- The handle that fingers hold to crank a grinding fixture's spindle. It must spin freely on its axle, so that it doesn't rub in the hand.
- Axle, from the crank's face: 9.92 mm across for 34.2 mm, then a head 12 mm across and 4 mm long.
- The crank's end under it is rounded, 16 mm across.
- The axle's centre passes 19 mm above the grinder's chuck at the lowest point, and the grip must stay at least 10 mm clear of it.
- The axle's head may stand out by 0.2 mm at most where the palm meets it.
- Load: 100 N sideways at most; turned by hand at up to about 100 rpm.
- Wet hands, coolant and grit.
- 300 a year.

This is a small round part with one bore, so it is turned complete from bar in one chucking and reamed there. Free-cutting steel suits that, and the load asks for no more: 100 N on a 10 mm bore 33.8 mm long is 0.3 MPa. Satin chrome protects it from coolant.

The outside tapers from 13 mm at the crank to 17 mm at the free end, so the fingers don't slide off. The thick end leaves 10.5 mm to the chuck, and the thin end stays within the crank's rounded end.

The bore is 10 mm, 0.08 mm over the axle. A 12.5 mm counterbore, 4.2 mm deep, takes the axle's head. With the grip 38 mm long, the head stays within 0.2 mm of its end while the grip floats 0.4 mm endwise. The wall is 1.5 mm at the thin end. A 1 mm chamfer breaks the rim in the palm.

The part in CadQuery (millimetres):

```python
"""Grip."""

import cadquery as cq

EDGE = 0.5
GRIP_L, GRIP_ROOT_D, GRIP_END_D, GRIP_EDGE, GRIP_FLOAT = 38, 13, 17, 1, 0.2
AXLE_D = 10
AXLE_HEAD_D = 12
AXLE_HEAD = 4


def half_section(*points):
    """The section of a turned piece, from (radius, z) corners."""
    return cq.Workplane("XZ").polyline(points).close()


grip = (
    half_section((0, 0), (GRIP_ROOT_D / 2, 0), (GRIP_END_D / 2, GRIP_L - GRIP_EDGE),
                 (GRIP_END_D / 2 - GRIP_EDGE, GRIP_L), (0, GRIP_L))
    .revolve(360, (0, 0, 0), (0, 1, 0))
    .faces(">Z").workplane(origin=(0, 0, GRIP_L))
    .cboreHole(AXLE_D, AXLE_HEAD_D + EDGE, AXLE_HEAD + GRIP_FLOAT)
)

result = grip
```
